This is the right wall of a greenhouse robot's tub-shaped body; five a year. It joins floor, ends and deck, and carries two wheels.

In mm: x outward from the centreline, y rearward from midway between the axles, z from the ground.

- Outer face at x 190. Body y -421 to 345, z 55 to 265; ahead of about y -351 its underside rises to z 140.
- Bearing housings, 54 across, at y ±238, z 130, each with four M6 on an 84 circle. They shift in y, 1 towards the middle and 5 away, to tighten chains.
- Motor support at y 0, z 130: four M6, 40 x 56 apart, and a 28 hole. Chain pull 1,640 N.
- Chains visible on both sides of it, under a hatch with M4 screws at y 0 and ±100, z 81 and 211, and at y ±100, z 146.
- End plates: M4 at x 129; front z 160, 245; rear z 80, 245.
- Deck: M6 at x 172, y -354, -334, -300, -205, -105, -26, 115, 274.
- Floor: M5 at x 172, y -320, -120, 120, 270.
- People brush past.

One sheet can be wall, corners and flanges together, so I laser-cut 3 mm 5052-H32, break its open cut edges by 0.3 mm, bend and roll it, and powder coat it. The edges are drawn square, but left raw they could cut people who brush past.

- The ends are rolled to a 50 mm outside radius, which leaves no sharp corner towards people. They return to x 120, and the end plates lie behind these returns, with their screws put in from outside.
- Lips 27 mm wide turn inward at top and bottom. They stiffen the long edges and take the deck's and the floor's screws. Relief slots free their ends from the rolled corners.
- The axle openings and their screw holes are slots with 6 mm of travel, so each housing slides to tighten its chain.
- Two chain windows leave a solid pillar 60 mm wide between them. It takes the motor support's pull in the sheet's own plane.
- The deck's and the hatch's holes take clinch nuts, as 3 mm of aluminium is thin for M6 and M4 threads that are often undone. The edges of these holes are not broken, as the nuts need that metal to grip.

The part in CadQuery (millimetres):

```python
"""Right side. It is drawn at positive x and mirrored at the end, so outward is -x in the finished part."""

import math
import cadquery as cq

CLEAR = {2: 2.3, 2.5: 2.8, 3: 3.4, 4: 4.5, 5: 5.5, 6: 6.6, 8: 9}
CLINCH = {3: (4.2, 6.3, 1.5), 4: (5.4, 7.9, 2), 5: (6.4, 8.7, 2), 6: (8.7, 11, 4)}  # shank, body, height
HALF, FRONT, CORNER = 190, -421, 50
REAR = 345
FLOOR_Z, NOSE_Z, TOP_Z = 55, 140, 265
WALL = 3
LIP = 27
RETURN_X = 120
PANEL_SCREW_X = 129
FRONT_SCREW_Z, REAR_SCREW_Z = (160, 245), (80, 245)
LIP_SCREW_X, LIP_Y = 172, (FRONT + CORNER + 6, REAR - CORNER - 6)
SKIRT_Y = -349
SKIRT_LEAN = 11
PAN_SCREW_Y = (-320, -120, 120, 270)
NOSE_SCREW_Y, FOOT_SCREW_Y, LID_SCREW_Y = (-354, -334), (-300, -205, -105), 115
HATCH = (316, 148)
HATCH_Z = 146
HATCH_EDGE = 9
HATCH_SCREW_Y, PILLAR_HALF = 100, 30  # the screws ring both chain windows, and lie in the gap between the tyres
HATCH_SCREWS = [(y * HATCH_SCREW_Y, HATCH_Z + z * (HATCH[1] / 2 - HATCH_EDGE)) for y in (-1, 0, 1) for z in (-1, 0, 1) if y or z]
HATCH_OPENING = (2 * (HATCH_SCREW_Y - HATCH_EDGE), HATCH[1] - 4 * HATCH_EDGE)
TYRE_D = 260
AXLE_Z = TYRE_D / 2
CHAIN_PITCH = 9.525
CHAIN_SPAN = 25
AXLE_Y = CHAIN_SPAN * CHAIN_PITCH
HOUSING_D = 54
HOUSING_PCD = 84
TAKE_UP = (-1, 5)
OUTBOARD_SCREWS = (40, 56)
OUTBOARD_RELIEF = 28
CRATE_Y = 124
BEARER_OUT = 150
BEARER_Y = (CRATE_Y - BEARER_OUT, CRATE_Y + BEARER_OUT)
LIP_NUT_Y = (*NOSE_SCREW_Y, *FOOT_SCREW_Y, LID_SCREW_Y, *BEARER_Y)


def bent_block(inset):
    """A full-height block with its two outer corners rounded, set in from the outside of the wall."""
    return (
        cq.Workplane("XY", origin=(RETURN_X, FRONT + inset, FLOOR_Z))
        .box(HALF - inset - RETURN_X, REAR - FRONT - 2 * inset, TOP_Z - FLOOR_Z, centered=False)
        .edges(">X and |Z")
        .fillet(CORNER - inset)
    )


bend = 2 * WALL
(lip_front, lip_rear), chin = LIP_Y, SKIRT_Y - 2
shell = bent_block(0).cut(bent_block(WALL))

undercut = chin - (NOSE_Z - FLOOR_Z - bend) * math.tan(math.radians(SKIRT_LEAN))
nose = (
    cq.Workplane("YZ")
    .polyline([(FRONT - 1, NOSE_Z), (undercut, NOSE_Z), (chin, FLOOR_Z + bend), (chin, FLOOR_Z - 1), (FRONT - 1, FLOOR_Z - 1)])
    .close()
    .extrude(HALF + 1)
    .edges("|X")
    .edges(">Z")
    .edges(">Y")
    .fillet(3)
)
shell = shell.cut(nose)

for z, way, start in ((TOP_Z, -1, lip_front), (FLOOR_Z, 1, chin)):
    shell = shell.cut(
        cq.Workplane("XY", origin=(HALF - 5, start, min(z, z + way * bend)))
        .box(6, lip_rear - start, bend, centered=False)
    )
    for y in [lip_rear + WALL / 2] + [start - WALL / 2] * (way < 0):  # bend reliefs
        shell = shell.cut(
            cq.Workplane("YZ", origin=(HALF + 1, y, z)).slot2D(2 * (bend + 2.5), WALL, 90).extrude(-5)
        )
    lip = (
        cq.Workplane("XZ", origin=(0, start, 0))
        .moveTo(HALF - LIP, z)
        .lineTo(HALF - bend, z)
        .tangentArcPoint((HALF, z + way * bend), relative=False)
        .lineTo(HALF, z + way * (bend + 1))
        .lineTo(HALF - WALL, z + way * (bend + 1))
        .lineTo(HALF - WALL, z + way * bend)
        .tangentArcPoint((HALF - bend, z + way * WALL), relative=False)
        .lineTo(HALF - LIP, z + way * WALL)
        .close()
        .extrude(start - lip_rear)
    )
    shell = shell.union(lip)

windows = (
    cq.Workplane("YZ", origin=(HALF, 0, HATCH_Z))
    .rarray(HATCH_OPENING[0] / 2 + PILLAR_HALF, 1, 2, 1)
    .rect(HATCH_OPENING[0] / 2 - PILLAR_HALF, HATCH_OPENING[1])
    .extrude(-WALL)
    .edges("|X")
    .fillet(10)
)
shell = (
    shell.cut(windows)
    .copyWorkplane(cq.Workplane("YZ", origin=(HALF, 0, AXLE_Z)))
    .hole(OUTBOARD_RELIEF, WALL)
    .copyWorkplane(cq.Workplane("YZ", origin=(HALF, 0, AXLE_Z)))
    .rarray(*OUTBOARD_SCREWS, 2, 2)
    .hole(CLEAR[6], WALL)
    .copyWorkplane(cq.Workplane("YZ", origin=(HALF, 0, 0)))
    .pushPoints(HATCH_SCREWS)
    .hole(CLINCH[4][0], WALL)
)

travel = TAKE_UP[1] - TAKE_UP[0]
for s in (1, -1):
    axle = cq.Workplane("YZ", origin=(HALF, s * (AXLE_Y + sum(TAKE_UP) / 2), AXLE_Z))
    housing = axle.slot2D(travel + HOUSING_D + 0.4, HOUSING_D + 0.4).extrude(-WALL)
    screws = (
        cq.Workplane(axle.plane)
        .polarArray(HOUSING_PCD / 2, 45, 360, 4, rotate=False)
        .slot2D(travel + CLEAR[6], CLEAR[6])
        .extrude(-WALL)
    )
    shell = shell.cut(housing).cut(screws)

shell = (
    shell.copyWorkplane(cq.Workplane("XY", origin=(0, 0, TOP_Z)))
    .pushPoints([(LIP_SCREW_X, y) for y in LIP_NUT_Y])
    .hole(CLINCH[6][0], WALL)
    .copyWorkplane(cq.Workplane("XY", origin=(0, 0, FLOOR_Z + WALL)))
    .pushPoints([(LIP_SCREW_X, y) for y in PAN_SCREW_Y])
    .hole(CLEAR[5] + 0.3, WALL)
    .copyWorkplane(cq.Workplane("XZ", origin=(0, FRONT, 0)))
    .pushPoints([(PANEL_SCREW_X, z) for z in FRONT_SCREW_Z])
    .hole(CLEAR[4] + 0.3, WALL)
    .copyWorkplane(cq.Workplane("ZX", origin=(0, REAR, 0)))
    .pushPoints([(z, PANEL_SCREW_X) for z in REAR_SCREW_Z])
    .hole(CLEAR[4] + 0.3, WALL)
)

result = shell.mirror("YZ")
```
